- At the front tip of a truck's leg, this piece holds a safety scanner and the front of a removable steel guard.
- Datum: y from the outer face of the leg's wheel plate, to which it is welded; z from the floor; x backward from the guard's inner face.
- Scanner: 0.25 kg, hung from z 165 so that it scans at z 100. Its 4 mm foot spans y 2 to 90 and takes two M5 x 12 screws from below, at x 10, y 9 and 83.
- Guard: 8 mm thick, about 8 kg, with two M12 x 25 screws from the front, at z 205, y 17 and 57. It takes knocks from pallets, and comes off for every wheel change.
- A wheel cover's underside is at z 302. The tyre begins at x 72.
- Yearly need: 400.

One upright plate can serve both neighbours: the guard on its face and the scanner under its lower edge. It is 20 mm S355, laser cut, then drilled and tapped.

The thickness suits both threads. The M12 screws have 17 mm of steel after the guard, which stands up to repeated removal. The M5 holes go up into the middle of the edge, with 7.5 mm of metal on either side, and are tapped 12 mm deep for the 8 mm that the screws use. The lower edge at z 165 sets the scanner's height directly, without a bracket. A width of 91 mm covers the scanner's whole foot. Upward the plate runs to the wheel cover's underside at z 302, which gives a 137 mm weld along the wheel plate.

The part in build123d (millimetres):

```python
"""Leg nose.

x runs forward from the middle of the plate's thickness, so the guard's inner face is at x 10.
y runs from the truck's middle, so the wheel plate's outer face is at y 535. z is from the floor."""

import math
from build123d import *

PLATE_T = 20
CHANNEL_H = 55
LEG_IN = 460
LEG_HIGH = 310
LEG_BACK = LEG_IN + CHANNEL_H
AXLE_Y = LEG_BACK + PLATE_T
GUARD_Y = 646
GUARD_T = 8
NOSE_Z, NOSE_SCREWS, LEG_SCANNER, LEG_SCANNER_SCREWS = 165, [(552, 205), (592, 205)], (1565, 581), [(25, -37), (25, 37)]
PITCH = {3: 0.5, 4: 0.7, 5: 0.8, 6: 1, 8: 1.25, 10: 1.5, 12: 1.75, 16: 2}
UP = (0, 0, 1)
DOWN = (0, 0, -1)
FORE = (1, 0, 0)
CUT = Mode.SUBTRACT


def at(x=0, y=0, z=0, way=UP, turn=0):
    """A place whose z points along way."""
    across = (0, way[0], 0) if way[0] else (1, 0, 0)
    return Location(Plane((x, y, z), x_dir=across, z_dir=way)) * Rot(0, 0, turn)


def outline(*points, mode=Mode.ADD):
    """A face through corners (u, v) or (u, v, radius)."""
    ends = []
    for before, corner, after in zip(points[-1:] + points[:-1], points, points[1:] + points[:1]):
        here = Vector(corner[:2])
        if len(corner) < 3 or not corner[2]:
            ends.append([here])
            continue
        back, ahead = (Vector(before[:2]) - here).normalized(), (Vector(after[:2]) - here).normalized()
        half = math.acos(back.dot(ahead)) / 2
        leg, rise = corner[2] / math.tan(half), corner[2] / math.sin(half) - corner[2]
        ends.append([here + back * leg, here + (back + ahead).normalized() * rise, here + ahead * leg])
    edges = []
    for this, following in zip(ends, ends[1:] + ends[:1]):
        edges += [Edge.make_three_point_arc(*this)] if len(this) > 1 else []
        edges += [Edge.make_line(this[-1], following[0])] if (this[-1] - following[0]).length > 1e-6 else []
    add(Face(Wire(edges)), mode=mode)


def rect(u0, u1, v0, v1, r=0, mode=Mode.ADD):
    outline((u0, v0, r), (u1, v0, r), (u1, v1, r), (u0, v1, r), mode=mode)


def block(x0, x1, y0, y1, z0, z1, r=0, mode=Mode.ADD):
    """A box, its upright edges rounded by r."""
    with BuildSketch(Plane.XY.offset(z0)) as plan:
        rect(x0, x1, y0, y1, r)
    extrude(plan.sketch, amount=z1 - z0, dir=UP, mode=mode)


def boss(d, z0, z1, *places, mode=Mode.ADD):
    """A round from z0 to z1 along the z of each place."""
    with Locations(*(places or [(0, 0)])), Locations((0, 0, (z0 + z1) / 2)):
        Cylinder(d / 2, z1 - z0, mode=mode)


def bore(d, z0, z1, *places):
    boss(d, z0, z1, *places, mode=CUT)


def tap(d, depth, *places):
    """Blind tapped holes under each place."""
    bore(d, -depth, 0, *places)
    bore(d - PITCH[d], -depth - 3 * PITCH[d], 0, *places)


with BuildPart() as part:
    block(-PLATE_T / 2, PLATE_T / 2, AXLE_Y, GUARD_Y - 20, NOSE_Z, LEG_HIGH - GUARD_T)
    bore(12, -PLATE_T, PLATE_T, *[at(0, y, z, FORE) for y, z in NOSE_SCREWS])
    tap(5, 12, *[at(0, LEG_SCANNER[1] + dy, NOSE_Z, DOWN) for _, dy in LEG_SCANNER_SCREWS])

result = part.part
```
